A 19.5 inch touch monitor, 458 mm wide and 2.6 kg, has to hang beside the right-hand column of a food machine.

Take the column's front face and its outer edge as datum, with heights from the monitor's middle. The monitor's back stands 35 mm in front of that face, and its middle is 89 mm outside the edge. Its mount is VESA 100: four M4 threads on a 100 mm square. The column has six M5 threads, 29 and 99 mm inside the edge, at heights of 44, 78 and 112 mm.

A cover plate on the column must stay removable. It reaches up to a height of 24 mm, and to 2.5 mm from the edge. Operators press the screen; allow 50 N at its outer end, 318 mm beyond the column. One per machine, 150 a year.

The monitor's back is 35 mm ahead of the column and mostly outside it, so the bracket is a Z in plan: a tab on the column, a step forward, and a plate behind the monitor. One blank with two bends does this, in 4 mm S355, laser-cut and powder coated.

The press on the screen decides the thickness. At the column's edge, 50 N × 318 mm = 15.9 N m bends a tab 95 mm high. Its section modulus is 95 × 4² / 6 = 253 mm³, so the stress is 63 MPa, far below yield.

The tab exists only above a height of 30 mm. Below that the blank is cut away to the column's edge, which leaves 6 mm over the cover plate. The monitor hides the plate's upper screws, so it comes off first; the bracket can stay on the column.

The monitor's plate is 190 mm high. All four of its screws lie outside the column, so a driver reaches them from behind.

The part in OpenSCAD (millimetres):

```openscad
// Monitor bracket.

$fn = 96;

CLEARANCE = [[3, 3.4], [4, 4.5], [5, 5.5], [6, 6.6], [8, 9]];
WIDTH = 1370;
HALF = WIDTH / 2;
OPENING = 557;  // half width between the columns
COLUMN_Y = 600;
COLUMN_X = (OPENING + HALF) / 2;
MONITOR_X = 774;
MONITOR_Y = 565;
MONITOR_Z = 1314;
VESA = 100;  // VESA MIS-D 100
MONITOR_BRACKET_T = 4;

t = MONITOR_BRACKET_T;
forward = MONITOR_Y + t - COLUMN_Y;
bottom = -65;
top = 125;
left = -112;
right = MONITOR_X - HALF + 65;
web = 16;  // right face of the web between the two bends
inside = t;  // inside bend radius
outside = inside + t;
eps = 0.01;

function span(width, middle = 0) = [middle - width / 2, middle + width / 2];

function arc(c, r, from, to, steps = $fn / 4) =
    [for (i = [0 : steps])
        let (a = from + (to - from) * i / steps)
        c + r * [cos(a), sin(a)]];

// Bent sheet, seen from above.
module fold() {
    back_bend = [web - outside, -outside];
    front_bend = [web + inside, forward + inside];
    polygon(concat(
        [[left, 0]],
        arc(back_bend, outside, 90, 0),
        arc(front_bend, inside, 180, 270),
        [[right, forward], [right, forward - t]],
        arc(front_bend, outside, 270, 180),
        arc(back_bend, inside, 0, 90),
        [[left, -t]]
    ));
}

// An upright plate with rounded corners; its back face is at y = 0.
module plate(w, h, thickness, r, at) {
    translate([at[0], 0, at[1]])
        rotate([90, 0, 0])
            translate([0, 0, -eps])
                linear_extrude(thickness + 2 * eps)
                    offset(r)
                        square([w - 2 * r, h - 2 * r], center = true);
}

// Holes through the sheet whose back face is at y.
module clearance_holes(d, xs, y, zs) {
    for (x = xs, z = zs)
        translate([x, y + eps, z])
            rotate([90, 0, 0])
                cylinder(d = lookup(d, CLEARANCE), h = t + 2 * eps);
}

difference() {
    translate([0, 0, bottom])
        linear_extrude(top - bottom)
            fold();
    plate(240, 190, t, 8, [-120, -65]);  // clears the column plate
    clearance_holes(5, span(70, COLUMN_X - HALF), 0,
        [for (z = [1358, 1392, 1426]) z - MONITOR_Z]);
    clearance_holes(4, span(VESA, MONITOR_X - HALF), forward, span(VESA));
}
```
